A 115 g suction blower in a robot vacuum turns at 13,000 rpm and stands on three plastic posts; this part goes both under and over each of its ears, to keep hard plastic and screw heads from rattling on them, so 240,000 are needed a year. On the axis of each post, the post's top is 7 mm across, the ear is 2 mm thick and 9 mm wide with a 3.2 mm hole, and a 2.9 mm screw with a 5.5 mm head passes through; the ear's underside lies 1.5 mm above the post.

A plain rubber washer does the job, and at this number it should cost next to nothing. It is punched from EPDM sheet, which keeps its spring over years of warm air. One size serves above and below the ear, so nobody can mix them up.

- The thickness is 1.5 mm, which fills the gap under the ear.
- The bore is 3.2 mm, like the ear's hole, so the screw passes freely.
- The outside is 10 mm, a little more than post and ear, so their edges never meet even if the washer sits off centre.

A washer this thin is too stiff to isolate the blower's 217 Hz hum. It stops rattle and takes up scatter between the three posts. Real isolation would need taller, softer mounts.

The part in FreeCAD (millimetres):

```python
"""Blower mount."""

import FreeCAD as App
import Part
from FreeCAD import Vector

CLEAR_D = 3.2
MOUNT_T = 1.5

MOUNT = (10, CLEAR_D)
thickness = MOUNT_T

piece = Part.makeCylinder(MOUNT[0] / 2, thickness)
hole = Part.makeCylinder(MOUNT[1] / 2, thickness + 2, Vector(0, 0, -1))

result = piece.cut(hole)
Part.show(result)
```
